One threaded piece is to serve two places in an oil-filled transformer. Both use M16.

**Under the cover.** Four are welded to the underside of the 6 mm cover, which must not be pierced. An M16 stud screws up into each and carries the core and windings; its end stops 4 mm short of the cover. Cover and load weigh about 730 kg. Assume that two of the four studs take it all, 3.6 kN each.

**On the core's feet.** Four are welded on top of the feet, which are 60 mm wide. The core's clamps rest on them, 30.5 mm above the feet. An M16 bolt comes down through an 18 mm hole in each clamp and reaches 26.5 mm below the clamp's underside. The nearest neighbour is a guide pin, whose surface is 27 mm from the bolt's axis.

Everything is under oil. That makes 4800 a year.

The gap between foot and clamp fixes the height at 30.5 mm. Under the cover the same height gives the stud 30.5 - 4 = 26.5 mm of thread, well over one diameter, so a single part suits both places.

It is a plain ring turned from S235 bar, a steel that welds to cover and feet alike. The 16 mm bore is for an M16 thread right through, so the thread can be tapped without a blind end.

The outside is 32 mm. Round the 18 mm hole in the clamp that leaves a seat 7 mm wide, and on the foot it leaves 14 mm on each side for the weld.

Strength is ample. The ring's section is π/4 x (32² - 16²) = 603 mm², so 3.6 kN gives 6 MPa. The weld runs round 100 mm, and each millimetre of its throat would bear the load at 36 MPa.

The part in OpenSCAD (millimetres):

```openscad
// Boss.

$fn = 96;

CORE_W = 155;  // strip width
PAD_T = 3;
CLAMP_H = 100;
BOSS_D = 32;
BOSS_H = PAD_T + (CORE_W - CLAMP_H) / 2;
eps = 0.01;

module ring(outer, bore, height) {
    difference() {
        cylinder(d = outer, h = height);
        translate([0, 0, -eps])
            cylinder(d = bore, h = height + 2 * eps);
    }
}

module boss() {
    ring(BOSS_D, 16, BOSS_H);
}

boss();
```
